- Locks the door of an indoor switch while it is on: a sprung lever drops into this part from the right. A screwdriver from the front turns it 75° to free the door, with about 0.45 N m. A spring then returns it.
- Depths are measured back from the door's front face.
- Door and bracket: 3 mm of steel together, with a 10.3 mm hole. It turns freely there, with at most 0.5 mm of end play.
- Lever: 6 mm thick, 27 to 33 mm deep with the door shut. Its upright edge drops to 2.1 mm from the axis. It must still engage with the door 2 mm ajar.
- If the door is shut while the lever is down, this part pushes the lever aside.
- Return pin: 4 mm, grooved, pressed across the axis 15 mm deep, pointing 52.5° below the lever's side.
- 1,500 a year.

Everything here sits on one axis, so the keeper is a 10 mm rod turned from free-cutting steel, then milled, drilled for the pin and zinc plated.

The lever drops into a notch 3.2 mm deep. Its floor is 1.8 mm from the axis, 0.3 mm short of the lever's edge. When the keeper is turned 75°, the notch's corner lifts the lever onto the rod's full radius, and the door comes free.

The notch runs from 26 to 36.5 mm deep. With the door 2 mm ajar the lever sits at 29 to 35 mm on the keeper, still inside.

The rear end is a 7 mm cone with a tip 1.6 mm across. The tip passes beside a dropped lever with 1.3 mm to spare, and the cone then pushes it aside.

A 16 mm flange bears on the door, and an E-clip behind the bracket leaves 0.4 mm of play. The driver slot is 1.5 mm wide and 2.5 mm deep.

CAD program (build123d, mm):

```python
"""Keeper. The lever drops into its notch. A screwdriver turns it, with 0.45 N m, to lift the lever out; let go, it springs back.

z = 0 is the door's front face and z points forward, so depths are negative; x points to the lever."""

from build123d import *

SPRING_PIN = 4
SKIN, PROUD = 1.5, 12
KEEPER_GROOVE = (8, 1.05)
KEEPER_D = 10
LEVER_Y = 15
LEVER_T = 6
NOTCH = 3.2
KEEPER_TURN = 75
KEEPER_PIN_Y = 3
LOCK_GAP = 2
UP = (0, 0, 1)
BACK = (0, 1, 0)
RIGHT = (1, 0, 0)
FROM_TOP = (Align.CENTER, Align.CENTER, Align.MAX)


def at(x, y, z, way=UP):
    """A place whose own z points along way: for a screw, to the side of its head."""
    return Location(Plane((x, y, z), x_dir=BACK if way[0] else RIGHT, z_dir=way))


KEEPER_CRANK = Pos(0, 0, -PROUD - KEEPER_PIN_Y) * Rot(0, 0, KEEPER_TURN / 2 - 90) * at(0, 0, 0, RIGHT)
STUD_PLAY = 0.4
KEEPER_GRIP = 2 * SKIN + STUD_PLAY


def block(xs, ys, zs, mode=Mode.ADD):
    """A box between two x, two y and two z."""
    with Locations(tuple(sum(pair) / 2 for pair in (xs, ys, zs))):
        Box(*(abs(b - a) for a, b in (xs, ys, zs)), mode=mode)


def holes(d, places, depth=16):
    with Locations(*places):
        Cylinder(d / 2, depth, align=FROM_TOP, mode=Mode.SUBTRACT)


def outline(*points, radius=0, mode=Mode.ADD):
    with BuildSketch() as shape:
        with BuildLine():
            Polyline(*points, close=True)
        make_face()
        if radius:
            fillet(shape.vertices(), radius)
    return add(shape.face() if shape.face().normal_at().Z > 0 else -shape.face(), mode=mode)


def turned(*points):
    """A solid of revolution about z, from its (radius, z) corners."""
    with BuildPart() as piece:
        with BuildSketch(Plane.XZ):
            outline(*points)
        revolve(axis=Axis.Z)
    return piece.part


def groove(d, wide, z):
    """An E-clip's groove, from z downward."""
    add(Pos(0, 0, z - wide) * tube(3 * d, d, wide), mode=Mode.SUBTRACT)


def tube(d, bore, length):
    return turned((bore / 2, 0), (d / 2, 0), (d / 2, length), (bore / 2, length))


NOTCH_Z = (-PROUD - LEVER_Y - LEVER_T - LOCK_GAP - 1.5, -PROUD - LEVER_Y + 1)     # open to the lever from door shut to 2 mm ajar, with 1 mm to spare in front and 1.5 behind
KEEPER_HEAD, KEEPER_SLOT = 12, (1.5, 2.5)
KEEPER_PROFILE = [(0, NOTCH_Z[0] - 11), (0.8, NOTCH_Z[0] - 11), (KEEPER_D / 2, NOTCH_Z[0] - 4), (KEEPER_D / 2, 0), (8, 0), (8, 2),
                  (6, 2), (6, KEEPER_HEAD - 1), (5, KEEPER_HEAD), (0, KEEPER_HEAD)]
KEEPER_CROSS_HOLE = KEEPER_CRANK * Pos(0, 0, KEEPER_D / 2)

r, (wide, deep) = KEEPER_D / 2, KEEPER_SLOT
with BuildPart() as keeper:
    add(turned(*KEEPER_PROFILE))
    groove(*KEEPER_GROOVE, -KEEPER_GRIP)
    block((r - NOTCH, r), (-r, r), NOTCH_Z, Mode.SUBTRACT)
    block((-6, 6), (-wide / 2, wide / 2), (KEEPER_HEAD - deep, KEEPER_HEAD), Mode.SUBTRACT)
    holes(SPRING_PIN, [KEEPER_CROSS_HOLE])

result = keeper.part
```
